Copper wires lie in the slots of a servo motor's stator and must never touch the iron. This part lines one slot.

- Slot: 140 mm long and 14 mm deep, 5.7 mm wide behind the tooth tips and 9.4 mm at the bottom, with 1.5 mm radii at the bottom corners. It opens to the bore through a mouth 2.4 mm wide.
- Winding: 81 enamelled wires of 0.8 mm, laid in one by one through the mouth. They start to bend 3.2 mm beyond each end of the stack.
- A separate piece closes the mouth afterwards and needs something to rest on.
- 325 V between winding and iron; insulation must bear 180 °C.
- The part goes in endwise before winding and is varnished with the coils.
- 60,000 a year.

The section is constant and must bear 180 °C, so I draw it as a PPSU channel and cut it to length. A firm channel keeps its shape while it is pushed in and while wires are laid.

It follows the slot's walls at a distance of 0.1 mm, with 0.4 mm of thickness. That leaves about 84 mm² inside for 41 mm² of copper. The corners are rounded, 1.1 mm at the mouth end and 1.4 mm at the bottom.

The 0.1 mm all round is play for the way in. With an outside exactly as large as the slot, a channel that comes out slightly large or a sheet that stands slightly proud would make it bind. The play is taken from the wall and not from the room for the wires; 0.4 mm is still ample for 325 V.

At the mouth the walls turn inward as two lips that lie under the tooth tips and stop at the 2.4 mm opening. They shield the wires from the tips, leave the full mouth free for winding and give the closing piece its rest.

The length is 146 mm. The 3 mm that stand out at each end keep the wires off the sharp edge of the stack and end just before the wires bend.

The model, in CadQuery:

```python
"""Slot liner."""

from math import cos, radians, tan
import cadquery as cq

SLOTS = 24
STACK_L = 140
SLOT_ANGLE = 360 / SLOTS
TOOTH_W = 4
SLOT_IN = 37
SLOT_OUT = 51
SLOT_MOUTH = 2.4
SLOT_R = 1.5
LINER_PLAY = 0.1  # all round, so that the liner slides through the stack
LINER_T = 0.4
LINER_L, FOLD_R = STACK_L + 6, 1.2


def slot_half_width(radius):
    return radius * tan(radians(SLOT_ANGLE / 2)) - TOOTH_W / 2 / cos(radians(SLOT_ANGLE / 2))


def slot_room(inset):
    """The slot behind the tooth tips, inset from the iron."""
    side = inset / cos(radians(SLOT_ANGLE / 2))
    x_in, x_out = SLOT_IN + inset, SLOT_OUT - inset
    y_in, y_out = slot_half_width(x_in) - side, slot_half_width(x_out) - side
    outline = (
        cq.Sketch()
        .polygon([(x_in, -y_in), (x_out, -y_out), (x_out, y_out), (x_in, y_in), (x_in, -y_in)])
        .vertices("<X")
        .fillet(FOLD_R - inset)
        .reset()
        .vertices(">X")
        .fillet(SLOT_R - inset)
        .reset()
    )
    return cq.Workplane("XY").placeSketch(outline).extrude(LINER_L / 2, both=True)


# the lips lie under the tooth tips, up to the slot's mouth
mouth = cq.Workplane("XY").box(4 * LINER_T, SLOT_MOUTH, LINER_L).translate((SLOT_IN, 0, 0))

liner = slot_room(LINER_PLAY).cut(slot_room(LINER_PLAY + LINER_T)).cut(mouth)

result = liner
```
